Between a motor and a greased gear case sits this wall, which carries one end of three gear shafts. From the motor's axis, seen from the gears' side: bearings of 19 x 6 mm at (0, 19.95) and (18.6, 2.9), and one of 24 x 6 mm at (0, -18), all facing the gears, with up to 490, 760 and 1,230 N across the shafts; the first shaft's helical gear also pushes its bearing toward the motor with up to 143 N. The motor centres by an 83 mm pilot, 1.9 mm long, and its 9.6 mm pinion passes through the middle. Round the pinion, an O-ring of 22 x 1.5 mm in a seat 1.05 mm deep in the pilot's end seals against this wall. Four M6 screws pass on a 104 mm circle at 45 degrees; the 90 mm square case has 8 mm hollow dowels around the upper right and lower left ones, 4.5 mm proud, and a 0.5 mm gasket on its rim. The nearest gear wheel runs 11 mm from the motor's face. 2,000 a year.

Everything depends on the distances between the shafts, so all three bearing seats and both dowel holes are bored in one set-up. The motor's recess sets its pinion's distance from the first gear, so it is bored from the other side with the plate located on those dowel holes. The outline and the bosses can stay as cast, which suits die-cast A380.

The plate is 90 mm square and 7 mm thick. Bosses that run together rise 3 mm further, which gives the bearings full depth and still leaves 1 mm to the nearest gear. Outside a 77 mm circle the face is cut flat for the gasket.

The motor's side has an 83 mm recess, 2 mm deep, and a 10.2 mm hole that clears the pinion by 0.3 mm all round. The recess's floor is cut smooth for the O-ring, which has 2 - 1.9 + 1.05 = 1.15 mm of room and so is squeezed by 23%. Recess and bearing seats leave a floor of 1.5 mm between them, so no bearing may be pressed in against it; the outer rings slide in instead. The first shaft's thrust comes on the step under its outer ring, where the metal is 2 mm thick: 143 / (pi x 19 x 2) = 1.2 MPa in shear, which is little for A380. Below the seat's chamfer, the thinnest web is between the pinion's hole and the 24 mm seat: 18 - 12 - 5.1 = 0.9 mm. That is the price of keeping the output shaft close to the motor.

The part in CadQuery (millimetres):

```python
"""Gear cover."""

import math
import cadquery as cq

LEAD, BREAK = 0.5, 0.3  # lead-in chamfer of bores and shaft ends; broken edges
SLIP = 0.04  # clearance of the dowel holes, on diameter
STOCK, CAST_R = 0.5, 0.8  # machining stock and inside corners of castings
CORE_DRAFT = 1.5
BOSS_DRAFT = 3


class Bearing:
    """A sealed deep-groove ball bearing (2RS) on a k5 journal. Its outer ring slides in an H7 bore of its own size, or is pressed into an M7 seat."""

    def __init__(self, bore, outside, width):
        self.bore, self.outside, self.width = bore, outside, width


B607 = Bearing(7, 19, 6)
B6901 = Bearing(12, 24, 6)
FRAME, FRAME_R, BOLT_PCD, BOLT_HOLE, OFFSET = 90, 10, 104, 6.6, 18
COVER_T = 7
BOSS_WALL = 4
LAND_D = 77
COVER_BOSS = 3
RELIEF = 0.5
PINION_HOLE = 10.2
DOWEL_D = 8
DOWEL_IN_COVER = (DOWEL_D + SLIP, 4.5)
PILOT_D = 83
PILOT_RECESS = 2


class Gear:
    """An involute gear of 20 degrees; the module is the normal one."""

    def __init__(self, teeth, module, shift, helix, width):
        self.teeth, self.module, self.shift, self.helix, self.width = teeth, module, shift, helix, width

    pitch_r = property(lambda g: g.teeth * g.module / math.cos(math.radians(g.helix)) / 2)


PINION_1, WHEEL_1 = Gear(12, 0.6, 0, 31, 8.5), Gear(45, 0.6, 0, -31, 7)
PINION_2, WHEEL_2 = Gear(15, 0.8, 0.3, 0, 12), Gear(48, 0.8, -0.3, 0, 9)
PINION_3, WHEEL_3 = Gear(16, 1, 0.3, 0, 15), Gear(40, 1, -0.3, 0, 14)


def polar(r, angle):
    return r * math.cos(math.radians(angle)), r * math.sin(math.radians(angle))


OUTPUT = (0, -OFFSET)
FIRST = (0, PINION_1.pitch_r + WHEEL_1.pitch_r)
STAGE_2, STAGE_3, SPAN = PINION_2.pitch_r + WHEEL_2.pitch_r, PINION_3.pitch_r + WHEEL_3.pitch_r, FIRST[1] + OFFSET
RISE = (STAGE_3**2 - STAGE_2**2 + SPAN**2) / (2 * SPAN)
SECOND = (math.sqrt(STAGE_3**2 - RISE**2), RISE - OFFSET)
CORNERS = (45, 135, 225, 315)
BOLTS = [polar(BOLT_PCD / 2, a) for a in CORNERS]
DOWELS = BOLTS[::2]


def sliding_seat(size, relief_d, play=0):
    """An H7 seat whose shoulder meets the outer ring alone."""
    return [(size.outside, size.width + play), (relief_d, size.width + play + RELIEF)]


COVER_607 = sliding_seat(B607, 15)
SEAT_6901 = [(B6901.outside, B6901.width + RELIEF)]
COVER_SEATS = [(FIRST, COVER_607), (SECOND, COVER_607), (OUTPUT, SEAT_6901)]


def bore(steps, way=-1, lead=LEAD):
    """A stepped bore whose chamfered mouth lies at z = 0, running along z the given way."""
    points, last = [(0, 0), (steps[0][0] / 2 + lead, 0)], lead
    for d, depth in steps:
        points += [(d / 2, last), (d / 2, depth)]
        last = depth
    points.append((0, last))
    return (
        cq.Workplane("XZ")
        .polyline([(x, way * z) for x, z in points])
        .close()
        .revolve(360, (0, 0), (0, 1))
    )


def bearing_pad(seats):
    """The bosses of the three gear shafts, run together."""
    discs = [(centre, steps[0][0] / 2 + BOSS_WALL) for centre, steps in seats]
    pad = cq.Sketch()
    for centre, r in discs:
        pad = pad.push([centre]).circle(r).reset()
    return (
        pad.clean()
        .vertices()
        .filter(lambda v: sum(abs(math.dist((v.X, v.Y), c) - r) < 0.01 for c, r in discs) > 1)
        .fillet(2.5)
        .reset()
    )


face = COVER_T + STOCK
frame_outline = cq.Sketch().rect(FRAME, FRAME).vertices().fillet(FRAME_R).reset()
pad = (
    cq.Workplane("XY", origin=(0, 0, face))
    .placeSketch(bearing_pad(COVER_SEATS))
    .extrude(COVER_BOSS - STOCK, taper=BOSS_DRAFT)
)
cover = (
    cq.Workplane(cq.Plane((0, 0, face), (1, 0, 0), (0, 0, -1)))
    .placeSketch(frame_outline)
    .extrude(face, taper=CORE_DRAFT)
    .union(pad)
    .edges(cq.selectors.BoxSelector(
        (-LAND_D / 2, -LAND_D / 2, face - 0.01), (LAND_D / 2, LAND_D / 2, face + 0.01)
    ))
    .fillet(CAST_R)
)

land = cq.Workplane("XY", origin=(0, 0, COVER_T)).circle(FRAME).circle(LAND_D / 2).extrude(COVER_BOSS)
cover = cover.cut(land)
cover = cover.cut(bore([(PILOT_D, PILOT_RECESS)], 1))
cover = cover.cut(bore([(PINION_HOLE, COVER_T + COVER_BOSS)], 1).translate((0, 0, PILOT_RECESS)))
for centre, steps in COVER_SEATS:
    cover = cover.cut(bore(steps).translate((*centre, COVER_T + COVER_BOSS)))
cover = cover.cut(cq.Workplane("XY").pushPoints(BOLTS).circle(BOLT_HOLE / 2).extrude(COVER_T + COVER_BOSS))
for centre in DOWELS:
    cover = cover.cut(bore([DOWEL_IN_COVER], -1, BREAK).translate((*centre, COVER_T)))

result = cover
```
